Design the carrying handle for a 6.4 kg drone battery, which is pulled straight up out of its well with one gloved hand, many times a day; a hard tug can reach 190 N. It stands on the lid's flat top, which is 165 mm long, over two screw bosses 146 mm apart; measured from midway between them, a push button 14 mm across sits 70 mm along and 23.5 mm to one side and must stay free. Nothing limits the height, it gets rained on and hosed, and 20,000 are needed a year.

A gloved hand needs room, so the handle is an arch, 119 mm wide inside at the lid and 56 mm high. The outer fingers set the height: a large gloved hand is about 100 mm across, and 50 mm from the middle a gloved finger needs about 25 mm. The arch is about 29 mm high there; one of 41 mm would leave only 17 mm. The strap is 5 mm thick down to the feet. Glass-filled nylon is stiff enough for a plain 5 mm strap, which avoids the sinks of a thick round grip.

The strap is 21 mm wide at the feet and narrows to about 18.9 mm at the crown, because its sides have 1 degree of draft. That leaves the button 6 mm clear. Treated as a straight beam clamped at both screws, it bends under 190 × 146 / 8 = 3,470 N mm. Beside a screw hole, where about 17 mm of width is left and the upper edges are rounded, this is 51 MPa; the arch itself should see less.

Two flat feet take one 3.5 mm tapping screw each. The mould opens upward, so no slide is needed. The fingers pull on the lower two long edges of the arch; square edges would press into them, and a parting line there would add flash. So all four long edges have a 1.5 mm radius, and the parting line runs along the sides of the arch, at the top of the lower one. The upper radius runs on round the feet, which a 3 mm radius joins to the strap.

The part in CadQuery (millimetres):

```python
"""Battery handle."""

import cadquery as cq

DRAFT = 1
TAPPER_CLEAR = 4
GRIP_SPAN, GRIP_RISE, GRIP_W, GRIP_T, GRIP_SCREW_X = 128, 61, 22, 5, 73
GRIP_EDGE, GRIP_ROOT = 1.5, 3  # radii: on the long edges, and where the strap meets its feet

end, foot = GRIP_SCREW_X + 8, GRIP_SPAN / 2
inside = foot - 4.5  # so both arcs have nearly the same centre, and the strap stays 5 mm thick

handle = (
    cq.Workplane("XZ")
    .workplane(offset=-GRIP_W / 2)
    .moveTo(-inside, 0)
    .threePointArc((0, GRIP_RISE - GRIP_T), (inside, 0))
    .lineTo(end, 0)
    .lineTo(end, GRIP_T)
    .lineTo(foot, GRIP_T)
    .threePointArc((0, GRIP_RISE), (-foot, GRIP_T))
    .lineTo(-end, GRIP_T)
    .lineTo(-end, 0)
    .close()
    .extrude(GRIP_W)
    .edges("|Y")
    .filter(lambda edge: abs(abs(edge.Center().x) - foot) < 0.1)
    .fillet(GRIP_ROOT)
)

outline = cq.Sketch().rect(2 * end - 1, GRIP_W - 1).vertices().fillet(5)
handle = handle.intersect(
    cq.Workplane("XY").placeSketch(outline).extrude(GRIP_RISE + 1, taper=DRAFT)
)

# the arch's four long edges; the upper two run on smoothly round the feet
handle = handle.edges().filter(lambda edge: edge.Length() > foot).fillet(GRIP_EDGE)

holes = (
    cq.Workplane("XY")
    .pushPoints([(GRIP_SCREW_X, 0), (-GRIP_SCREW_X, 0)])
    .circle(TAPPER_CLEAR / 2)
    .extrude(GRIP_T, taper=-DRAFT)
)

result = handle.cut(holes)
```
